Sixteen magnets are glued in a ring on a turning steel disc. If the glue lets go, they must not fly out. Design the piece that spaces them during gluing and retains them afterwards.

From the disc's axis: each magnet is an arc segment from radius 53 to 94 mm, 8 mm high, 65 g, with 1 mm corners. Neighbours stand 2.4 mm apart with parallel sides. The disc is 192 mm across with an 86 mm bore. Eight M4 button-head screws, 2.2 mm high, on a 98 mm circle already hold the disc to its casing, each in line with a gap between magnets; they can hold your part too.

A stator runs 1 mm above the magnets. Over one of the two discs its hub hangs lower, to 3.8 mm above the steel out to radius 43.5 mm, and from there slopes up to the stator's face at radius 45.5 mm. Normal speed is up to 500 rpm, but a runaway may reach 1,400. Two go in each generator, 3,000 a year.

The cage sits among the magnets, so it must not be magnetic, or it would short their flux from pole to pole. 5052-H32 aluminium sheet does that, and a laser cuts all sixteen windows and eight holes in one go.

The windows are 0.2 mm larger than the magnets all round. That leaves 2 mm bars between them and a 1.8 mm rim outside. At 1,400 rpm a loose magnet, whose centre of mass lies at radius 75 mm, pushes outward with 0.065 kg × 0.075 m × 147² = 105 N. If the rim alone held all sixteen, it would be pulled with 268 N, or 60 MPa on 1.8 × 2.5 mm. The sheet takes more than twice that, as it yields at about 160 MPa.

One loose magnet is harder on it, because its 35 mm of rim then bends like a beam between two bars: 105 N × 35 mm / 12 = 306 N mm, or 227 MPa on 2.5 × 1.8² / 6 = 1.35 mm³. So the rim yields and stays bent, but it still holds the magnet: it folds only at about 16 × 160 MPa × (2.5 × 1.8² / 4) mm³ / 35 mm = 148 N. Soft 5052 would fold under the magnet, so the order must name H32.

At 2.5 mm thick with the screw heads on top, it reaches 4.7 mm, well below the magnets' 8 mm faces, so the stator's gap isn't touched. The heads start at radius 45.2 mm, outside the low part of the stator's hub, and the sheet clears that by 1.3 mm. It needs no fasteners of its own.

CAD program (CadQuery, mm):

```python
"""Magnet cage. Spaces the magnets and holds them in against their spin."""

import math
import cadquery as cq

CLEAR = {3: 3.4, 4: 4.5, 5: 5.5, 6: 6.6, 8: 9.0, 12: 13.5}  # ISO 273 medium
POLES = 16
MAGNET_L = 41
MAGNET_R = 73.5
MAGNET_GAP = 2.4
MAGNET_CORNER = 1
IRON_D = 192
IRON_BORE = 86
IRON_PCD = 98
IRON_SCREWS = 8
IRON_M = 4
CAGE_T, CAGE_PLAY = 2.5, 0.4


def magnet_block(thickness, grown=0):
    """An arc segment about its own middle; the gaps between neighbours are parallel."""
    half = math.radians(180 / POLES)
    inner = MAGNET_R - MAGNET_L / 2 - grown
    outer = MAGNET_R + MAGNET_L / 2 + grown

    def corner(r):
        angle = half - math.asin((MAGNET_GAP / 2 - grown) / r)
        return r * math.cos(angle) - MAGNET_R, r * math.sin(angle)

    (xi, yi), (xo, yo) = corner(inner), corner(outer)
    return (
        cq.Workplane("XY")
        .moveTo(xi, -yi)
        .lineTo(xo, -yo)
        .threePointArc((outer - MAGNET_R, 0), (xo, yo))
        .lineTo(xi, yi)
        .threePointArc((inner - MAGNET_R, 0), (xi, -yi))
        .close()
        .extrude(thickness)
        .edges("|Z")
        .fillet(MAGNET_CORNER)
    )


window = magnet_block(CAGE_T, CAGE_PLAY / 2).val()
windows = (
    cq.Workplane("XY")
    .polarArray(MAGNET_R, 180 / POLES, 360, POLES)
    .eachpoint(lambda loc: window.moved(loc))
)

result = (
    cq.Workplane("XY")
    .circle(IRON_D / 2)
    .circle(IRON_BORE / 2)
    .polarArray(IRON_PCD / 2, 0, 360, IRON_SCREWS)
    .circle(CLEAR[IRON_M] / 2)
    .extrude(CAGE_T)
    .cut(windows)
)
```
